Between the rear cover of an indexing head and a stack of air-cylinder plates we need one plate that centres the stack on the spindle and makes room for what sticks out of the cover. Datum: the cover's outer face.

Towards the cover: a 47 mm bearing bore, free for 1.5 mm above the bearing's outer ring; the bearing's cage needs 44 mm free across. A 38 mm locknut stands out to 11 and the spindle's end to 12; both turn. Behind: the next plate has a 48 mm spigot, 1.2 long, and a 46 mm piston whose forward travel must end at 13.5. Air from the stages further back comes forward along the screws and has to reach the housing through the bearing.

Four M6 screws on a 40 mm square pass through and draw the stack up against 3,950 N. The other plates are 52 square. Coolant outside; 300 a year.

Nothing slides or seals in this plate, so mild steel S235 will do, milled from stock plate and painted.

I make it 15 thick. That covers the spindle's end at 12 and puts the floor of a 1.5 mm deep recess at 13.5, where the piston has to stop. A through bore of 44 clears the cage and the nut, and still leaves a 1 mm ledge, broken only by the vents, under the 46 mm piston.

In front, a spigot 1.2 long enters the bearing bore and stays 0.3 short of the outer ring, so it centres without touching the bearing. The 48 mm recess behind centres the next plate in turn.

Four pockets, 6 across and 2.5 deep, break from the recess into the 6.6 mm screw holes. They run deeper than the recess, so air from the screw holes passes under the next plate's spigot into the 44 mm bore.

CAD program (build123d, mm):

```python
"""Spacer."""

from math import cos, hypot, radians, sin, sqrt
from build123d import *

PLAY = 0.04
TIGHT = 0.03
BREAK = 0.5
CLEAR = {5: 5.5, 6: 6.6}
GLAND = 1.3
GLAND_W = 2
REAR_BEARING = (25, 47, 15, 11.5)
REAR_CAGE_ROOM_D = 44
RELIEF_W, RELIEF = 3, 2.4
STACK_T = 15
STACK_REGISTER, STACK_SPIGOT, STACK_RECESS = 48, 1.2, 1.5  # the joints hold no pressure and take liquid gasket
AIR_WAY = 3
VENT_D, VENT_DEPTH = 6, 2.5  # the pistons' fronts breathe along the screw holes into the housing
INDEX = dict(side=62, length=106, bore=50, stroke=70, rod=20, flats=17, thread=10, tap=15, out=6, boss=30, bolts=48, rib=30, blend=2, ports=(15, 97))
CLAMP = dict(side=52, length=45, bore=40, stroke=10, rod=16, hollow=AIR_WAY, thread=8, tap=13, out=6.5, boss=28, bolts=40, rib=16, blend=7, ports=(11, 37))


def polar(r, angle):
    return r * cos(radians(angle)), r * sin(radians(angle))


def chamfered(rows):
    """A turned outline as (radius, z) points, with its chamfers."""
    points = []
    for k, (d, z, *size) in enumerate(rows):
        for d2, z2, *_ in (rows[k - 1], rows[(k + 1) % len(rows)]) if size else ():
            share = size[0] / hypot((d2 - d) / 2, z2 - z)
            points.append(((d + (d2 - d) * share) / 2, z + (z2 - z) * share))
        if not size:
            points.append((d / 2, z))
    return points


INDEX_BOLTS, CLAMP_BOLTS = ([polar(c["bolts"] / sqrt(2), a) for a in range(45, 360, 90)] for c in (INDEX, CLAMP))
VENTS = [polar(STACK_REGISTER / 2, a) for a in range(45, 360, 90)]
RECESS = (STACK_REGISTER, STACK_RECESS)


def turned(rows, reliefs=(), glands=()):
    with BuildPart() as piece:
        with BuildSketch(Plane.XZ):
            Polygon(*chamfered(rows), align=None)
            for grooves, across, width in (reliefs, RELIEF, RELIEF_W), (glands, 2 * GLAND, GLAND_W):
                for d, z in grooves:
                    with Locations((d / 2, z + width / 2)):
                        Rectangle(across, width, mode=Mode.SUBTRACT)
        revolve(axis=Axis.Z)
    return piece.part


def shaft(rows, reliefs=(), glands=()):
    return turned([(0, rows[0][1]), *rows, (0, rows[-1][1])], reliefs, glands)


def holes(plane, places, d, depth):
    """Holes into the part being built, down from the plane."""
    with Locations(*[plane.location * Pos(*place) for place in places]):
        add(shaft([(d, -depth), (d, 0)]), mode=Mode.SUBTRACT)


def stack_plate(register, recess, vents):
    """A square plate whose spigot enters that register in front."""
    back = Plane.XY.offset(STACK_T)
    with BuildPart() as plate:
        with BuildSketch():
            RectangleRounded(CLAMP["side"], CLAMP["side"], 1.5)
        extrude(amount=STACK_T)
        chamfer(plate.edges().filter_by(Plane.XY), BREAK)
        with BuildSketch():
            Circle(register / 2 - PLAY)
        extrude(amount=-STACK_SPIGOT)
        holes(back, [(0, 0)], *recess)
        holes(back, CLAMP_BOLTS, CLEAR[6], STACK_T)
        if vents:
            holes(back, vents, VENT_D, VENT_DEPTH)
    return plate.part


with BuildPart() as spacer:
    add(stack_plate(REAR_BEARING[1] - TIGHT, RECESS, VENTS))
    Hole(REAR_CAGE_ROOM_D / 2)

result = spacer.part
```
